The outer half of the index finger in a powered glove is a cloth sheath. This part is its back, between the finger and a flexible carrier strip that bends the finger.

Datum: the middle of the sheath's mouth, on the strip's underside.

- The strip is 18 mm wide. Its seats, each 9 mm long, lie at 0, 1, 2 and 3 steps of 17.5 mm, each turned 18° down from the last at rest. All four are sewn through this part, by two tacks that lie 7.5 mm to each side of the middle and run from 3 mm behind the seat's middle to 3 mm past it. At the first seat only their front half is in this part; the rear half holds the cloth behind the mouth.
- The sheath's side walls stand 18 mm apart, and are seamed to this part's edges. The seam also catches the edges of the seats.
- Cover the finger to 4 mm past the middle of the last seat.
- In a fist, each of the three steps grows by up to 5 mm; this should take less than 5 N, of which the strip itself takes 1 N.
- Worn on damp skin.
- 30,000 a year.

Stretch decides the material. The side seam holds the cloth's edges along the 9 mm seats, so each step has only 8.5 mm free there to grow by 5 mm, which is 59 %. So the part is two-way stretch neoprene faced with fabric, 1.5 mm thick, which also cushions the finger under the strip's seats. The strip's 1 N leaves the cloth 4 N at most. On a section of 18 x 1.5 mm, that is 0.15 MPa: the grade must reach 59 % below that.

It is cut flat on a steel-rule die and takes its curve from the strip when it is sewn on: a radius of 56 mm through 54°, then 4 mm straight. The width of 18 mm fills the space between the side walls, so the edges butt and one seam joins them without a ridge inside.

The front corners have a 2 mm radius, which leaves 0.9 mm of cloth round the ends of the last seat's tacks. A 7 mm radius would follow a fingertip, but cut the cloth away under those tacks: it would end there 1.3 mm past the seat's middle, and the tacks run 1.7 mm further. The seam still runs round the end in one pass, but the sewer has to stop at each corner with the needle down and turn the work.

The model, in CadQuery:

```python
"""Index back."""

import math
import cadquery as cq

BEND_PITCH = 17.5  # seat to seat along the strip
SLACK = 18
CLOTH_T = 1.5
KNUCKLE_BENDS = 2
STALL_W = 21
STALL_TIP_R = 2  # keeps the last seat's tacks on the cloth

bends, curl, reach = 5, SLACK, 4


def curl_radius(curl):
    """Of the strip's underside."""
    return BEND_PITCH / 2 / math.sin(math.radians(curl / 2))


def onward(curl, bends=1.0, level=0, ahead=0):
    """The point (y, z) that many steps on from a seat, at that level and that far straight ahead."""
    radius, angle = curl_radius(curl), math.radians(curl * bends)
    return (
        (radius + level) * math.sin(angle) + ahead * math.cos(angle),
        (radius + level) * math.cos(angle) - radius - ahead * math.sin(angle),
    )


width = STALL_W - 2 * CLOTH_T
stall_bends = bends - KNUCKLE_BENDS

back = (
    cq.Workplane("YZ")
    .moveTo(0, 0)
    .threePointArc(onward(curl, stall_bends / 2), onward(curl, stall_bends))
    .lineTo(*onward(curl, stall_bends, 0, reach))
    .lineTo(*onward(curl, stall_bends, -CLOTH_T, reach))
    .lineTo(*onward(curl, stall_bends, -CLOTH_T))
    .threePointArc(onward(curl, stall_bends / 2, -CLOTH_T), (0, -CLOTH_T))
    .close()
    .extrude(width / 2, both=True)
    .faces(">Y")
    .edges("not |X")
    .fillet(STALL_TIP_R)
)

result = back
```
